Air leaves a vacuum capacitor through this part during a 450 °C bake. The part is then closed for good, with no valve or sealant.

Datum: the floor of a 25 mm recess in the copper end wall, with z outwards to the air.
- An 18 mm hole runs out through the floor of the recess.
- A protective cover surrounds the closed end. Its cavity is 14 mm across and ends at z = 13.
- Clear bore while pumping: at least 5 mm.
- The joint to the wall must not be strained when the end is closed.
- Afterwards it holds 1 bar of air out of a high vacuum for life.
- Annual need: 2,000.

Soft oxygen-free copper welds to itself when clean faces are squeezed hard enough, so the tube is its own seal. It is turned in one piece with its flange, cleaned, brazed in, and pinched last.

The tube is 8 mm outside with a 1 mm wall, which leaves a 6 mm bore. The pinch squeezes the two walls from 2 mm to 0.3 mm, an 85% reduction, and spreads them to 12 mm, inside the 14 mm cavity. The finished tip is at z = 12.

Two things keep the strain from the braze. The first 5 mm below the flange stays round, and the 1 mm flange is brazed only near its rim, at least 5 mm out from the tube. A 1 mm fillet joins tube and flange.

CAD program (CadQuery, mm):

```python
"""Exhaust tube. As pinched off: the walls meet, and run out cold-welded to a feather edge.

z = 0 is the recess floor, as in the brief, but z points inwards to the vacuum here: the tip is at z = -12.
"""

import cadquery as cq

BRAZE_PLAY = 0.06  # on the diameter
EXHAUST_D = 8
EXHAUST_WALL = 1
EXHAUST_ROUND = 5
EXHAUST_FLANGE_D = 25
PINCH_TAPER, PINCH_L, PINCH_W, PINCH_T = 5.5, 1.5, 12, 0.3  # the two walls are squeezed by 85%


def make_exhaust_blank(length):
    """Only the rim of its flange is brazed, well away from the pinch."""
    return (
        cq.Workplane("XY")
        .circle((EXHAUST_FLANGE_D - BRAZE_PLAY) / 2)
        .extrude(EXHAUST_WALL)
        .union(cq.Workplane("XY").circle(EXHAUST_D / 2).extrude(-length))
        .faces(">Z")
        .workplane()
        .hole(EXHAUST_D - 2 * EXHAUST_WALL)
        .edges("%CIRCLE")
        .filter(lambda e: abs(e.radius() - EXHAUST_D / 2) < 1e-3 and abs(e.Center().z) < 1e-3)
        .fillet(EXHAUST_WALL)
    )


start = cq.Workplane("XY", origin=(0, 0, -EXHAUST_ROUND))
pinch = (
    start.circle(EXHAUST_D / 2)
    .workplane(offset=-PINCH_TAPER)
    .ellipse(PINCH_W / 2, EXHAUST_WALL)
    .workplane(offset=-PINCH_L)
    .ellipse(PINCH_W / 2, PINCH_T / 2)
    .loft(ruled=True)
)
cavity = (
    cq.Workplane("XY", origin=(0, 0, -EXHAUST_ROUND))
    .circle(EXHAUST_D / 2 - EXHAUST_WALL)
    .workplane(offset=PINCH_T - PINCH_TAPER)
    .ellipse(PINCH_W / 2 - 2 * EXHAUST_WALL, PINCH_T / 2)
    .loft()
)

result = make_exhaust_blank(EXHAUST_ROUND).union(pinch).cut(cavity)
```
